- Job: keeps the two fixed bearings of a vertical lift screw in their seat, from below.
- Datum: the screw's axis, at the milled underside of an aluminium casting.
- Bearings: 28 mm outside, flush with that underside. Only their outer rings may be touched.
- A 17 mm spacer turns with the screw and passes down through this part.
- The casting has four M4 threads at x ±16, y ±12.
- Room: drive pillars leave 40 mm to each side. The milled face reaches 20 mm to the front and 27 mm to the rear. A lock nut turns 6 mm below the face.
- Load: 560 N downward at the lift's peak force.
- Dry, inside a closed housing. 100 a year.

The screw pushes down, so this plate carries the whole lift force and isn't just a cover. A 23 mm hole overlaps the outer rings by 2.5 mm all round and clears the turning spacer by 3 mm.

Four screws share 560 N, 140 N each. They sit 20 mm from the axis and the ring bears at about 12.75 mm, a lever of 7.25 mm. Over some 22 mm of plate width, 3 mm steel then sees about 31 MPa. That thickness also leaves room for the screw heads above the lock nut.

The outline is a plain 46 x 37 mm rectangle with 5 mm corners, inside the milled face. Everything is a flat profile with clearance holes, so it is laser-cut in S235 and zinc plated, with no machining.

CAD program (CadQuery, mm):

```python
"""Bearing plate. Clamps the outer rings of the screw's fixed bearings.

Drawn where it sits in the machine, y to the rear and z up from the bench:
the screw's axis is at x = 0, y = 27, the casting's milled underside at z = 100.
"""

import cadquery as cq

CLEARANCE = {3: 3.4, 4: 4.5, 5: 5.5, 6: 6.6, 8: 9}
SLAB_Z = 100
SCREW_Y = 27
RETAINER_T = 3
RETAINER_HOLE = 23

plate = (
    cq.Workplane("XY", origin=(0, SCREW_Y, SLAB_Z - RETAINER_T))
    .rect(2 * 23, 2 * 18.5)
    .extrude(RETAINER_T)
    .edges("|Z")
    .fillet(5)
)
plate = (
    plate.faces(">Z")
    .workplane(origin=(0, SCREW_Y, SLAB_Z))
    .hole(RETAINER_HOLE)
    .faces(">Z")
    .workplane(origin=(0, SCREW_Y, SLAB_Z))
    .rarray(2 * 16, 2 * 12, 2, 2)
    .hole(CLEARANCE[4])
)

result = plate
```
